Inside a robot's elbow, two cables enter a rotating tube through a fixed plastic guide. Something has to hold that guide on the tube's axis, which is the datum here; u points to the motor beside it.

- Guide: Ø38, with a Ø21 spigot and two M3 threads at v ±14.5.
- Available fixing: four M5 screws at u 44.3 and 62.3, v ±41. They also clamp a motor plate, whose rear face is the mounting plane. That plate, with the motor, slides up to 1.75 mm either way along u to tension a belt; the guide must not move with it.
- The motor, 60 mm square and centred at u 53.3, stands up from the same plane.
- Load: only the rubbing of the cables as the tube turns ±180°.
- Dry interior, 1,000 a year.

The load is slight, but the guide must stay centred, so a flat bracket is enough: 2 mm S235, laser cut and zinc plated, with no bends.

It is a fork. Two 16 mm legs run past the motor to the M5 screws. They start at v ±33 and the motor ends at ±30, which leaves 3 mm each side. The body ends at u 21, clear of the motor's edge at 23.3. At the end of the plate's travel that edge comes to 21.55, and with 0.25 mm of play in the bracket's screw holes 0.3 mm is still left.

The screw holes are round, 5.5 mm. The screws stay fixed in the housing while the motor plate slides, so belt tensioning can move the guide only by the holes' clearance. A 21.3 mm hole centres the spigot, and two 3.4 mm holes take its M3 screws. Wide radii ease the outline from the legs into the body.

The model, in FreeCAD:

```python
"""Guide bracket."""

import math
import FreeCAD as App
import Part
from FreeCAD import Vector

CLEARANCE = {3: 3.4, 4: 4.5, 5: 5.5, 6: 6.6, 8: 9}


def polar(radius, angle):
    return radius * math.cos(math.radians(angle)), radius * math.sin(math.radians(angle))


def ring(pcd, count, start=0):
    return [polar(pcd / 2, start + 360 * k / count) for k in range(count)]


def corners(width, height):
    return [(u * width / 2, v * height / 2) for u, v in ((1, 1), (-1, 1), (-1, -1), (1, -1))]


def polygon(points):
    """A face through (u, v, corner radius) points."""
    arcs = []
    for i, (u, v, radius) in enumerate(points):
        corner = Vector(u, v, 0)
        before = (Vector(*points[i - 1][:2], 0) - corner).normalize()
        after = (Vector(*points(i + 1)[:2], 0) - corner).normalize() if callable(points) else (
            Vector(*points[(i + 1) % len(points)][:2], 0) - corner).normalize()
        half_angle = before.getAngle(after) / 2
        setback = radius / math.tan(half_angle)
        inward = (before + after).normalize()
        middle = corner + inward * (radius / math.sin(half_angle) - radius)
        arcs.append((corner + before * setback, middle, corner + after * setback))
    edges = []
    for i, (start, middle, end) in enumerate(arcs):
        edges.append(Part.Arc(start, middle, end).toShape())
        edges.append(Part.LineSegment(end, arcs[(i + 1) % len(arcs)][0]).toShape())
    return Part.Face(Part.Wire(edges))


J4_CENTRES = 53.3
J4_PLATE = (62, 98, 5)
J4_PLATE_SPOTS = corners(18, 82)
GUIDE_SPIGOT = 21
GUIDE_SPOTS = ring(29, 2, 90)
GUIDE_BRACKET, BRACKET_LEG = (21, 2), 16  # half the width round the guide, and thickness; the legs lie under the J4 plate's screws


def plate(outline, thickness, holes):
    """A flat piece. holes lists (spots, diameter)."""
    flat = outline.extrude(Vector(0, 0, thickness))
    return flat.cut([Part.makeCylinder(d / 2, thickness, Vector(u, v, 0)) for spots, d in holes for u, v in spots])


(half, thickness), top, spots = GUIDE_BRACKET, J4_PLATE[1] / 2, [(J4_CENTRES + u, v) for u, v in J4_PLATE_SPOTS]
tip = spots[0][0] + BRACKET_LEG / 2
side = [(half, top - BRACKET_LEG, 3), (tip, top - BRACKET_LEG, 4), (tip, top, 4), (half, top, 20), (-half, half / 2, 20)]
outline = polygon([*side, *[(u, -v, radius) for u, v, radius in side[::-1]]])

result = plate(outline, thickness, holes=[([(0, 0)], GUIDE_SPIGOT + 0.3), (GUIDE_SPOTS, CLEARANCE[3]), (spots, CLEARANCE[5])])
Part.show(result)
```
